- Trims a motor-driven camera head that has no brake, so that it stays at whatever tilt it is left.
- The head needs 70 to 80 g mm added on its upper side. Two equal weights share this, with their centres 21 to 22 mm above the axis.
- They sit side by side on a flat metal bulkhead, with centres 9.5 mm apart and 22 mm from the bulkhead's middle. The face they sit on looks to the rear, 37.3 mm behind the tilt axis.
- Round that middle is a circuit board of 16.5 mm radius. Hooks of a cover reach in to 28.9 mm radius, and the cover's floor is 10 mm above the bulkhead.
- No magnetic metal, since an angle sensor is near.
- 40,000 a year, at the lowest price.

Each weight has to supply half of 75 g mm at 21.5 mm, which is about 1.7 g. Steel is ruled out by the sensor, and aluminium would need three times the volume. Brass is dense, not magnetic and sold as round rod, so the weight is just a slug sawn off.

At 8 mm diameter and 4 mm long it holds 201 mm³, or 1.7 g. The pair gives 1.7 x (21.3 + 21.7) = 73 g mm. This moment acts as the head tilts. With the head level, the pair's 3.4 g pulls 39.3 mm behind the axis, which is 134 g mm toward the rear, and the head's balance from front to rear has to include that.

The diameter fits the places: 1.5 mm remains between the two slugs, 1.5 mm to the board, and at least 2.9 mm to the cover's hooks. The sawn face is flat and gives 50 mm² for adhesive, plenty for so light a piece. A round slug also needs no turning into position.

The part in build123d (millimetres):

```python
"""Balance weight. ."""

from build123d import *

WEIGHT_D = 8
WEIGHT_T = 4


def turned(points, on=Plane.XY, mode=Mode.ADD):
    """Revolves an outline of (radius, height) about the plane's z."""
    with BuildSketch(Plane(on.location * Plane.XZ.location)) as outline:
        Polygon(*points, align=None)
    revolve(outline.sketch, Axis(on.origin, on.z_dir), mode=mode)


def ring(inner, outer, low, high, on=Plane.XY, mode=Mode.ADD):
    turned([(inner, low), (outer, low), (outer, high), (inner, high)], on, mode)


with BuildPart() as weight:
    ring(0, WEIGHT_D / 2, 0, WEIGHT_T)

result = weight.part
```
